Design the leaf for a twelve-leaf camera iris that closes a round opening from 23 mm to less than 4 mm without letting light past elsewhere in a 23.4 mm window. Each leaf hangs between two riveted pins with 0.9 mm spigots: one turns in a fixed hole 14.5 mm from the lens axis, the other rides in a radial slot that stands 140° further round when open, also at 14.5 mm, and turns 78° to close. All twelve overlap in a dry room 36 mm across and 1 mm high, and slide over each other at every change of setting; 12,000 a year.

The open position sets the shape: an arc on a 14.5 mm radius, 6 mm wide, has its inner edge on the 23 mm opening and its outer edge at 17.5 mm, inside the 18 mm room. The pins are 140° apart.

Closing swings the leaf 39° about its fixed pin, which leaves 23 − 58 × sin 19.5° = 3.6 mm. There, every point at the edge of the window still lies under at least two leaves.

Hard spring steel strip, 0.08 mm thick, flexes over its neighbours and springs flat again. Even eight layers make only 0.64 mm.

Twelve thousand a year pay for a compound die that pierces and blanks in one stroke. For it the ends are round, there are no bends, and the 0.95 mm holes lie 2.5 mm inside the edge. The leaf is too limp to tumble, so its burr is brushed off before blackening.

The part in CadQuery (millimetres):

```python
"""Blade."""

import math
import cadquery as cq

OPEN_D = 23
BLADE_W, BLADE_T, BLADE_SPAN = 6, 0.08, 140  # span in degrees from pin to pin
PIN_R = (OPEN_D + BLADE_W) / 2
BLADE_HOLE = 0.95


def polar(r, degrees):
    return r * math.cos(math.radians(degrees)), r * math.sin(math.radians(degrees))


half = BLADE_SPAN / 2
r_in, r_out = PIN_R - BLADE_W / 2, PIN_R + BLADE_W / 2
pin_x, pin_y = polar(PIN_R, half)
tip_dx, tip_dy = polar(BLADE_W / 2, half + 90)  # from the pin to the tip of the round end

blade = (
    cq.Workplane("XY")
    .moveTo(*polar(r_out, -half))
    .threePointArc((r_out, 0), polar(r_out, half))
    .threePointArc((pin_x + tip_dx, pin_y + tip_dy), polar(r_in, half))
    .threePointArc((r_in, 0), polar(r_in, -half))
    .threePointArc((pin_x + tip_dx, -pin_y - tip_dy), polar(r_out, -half))
    .close()
    .pushPoints([(pin_x, -pin_y), (pin_x, pin_y)])
    .circle(BLADE_HOLE / 2)
    .extrude(BLADE_T)
)

result = blade
```
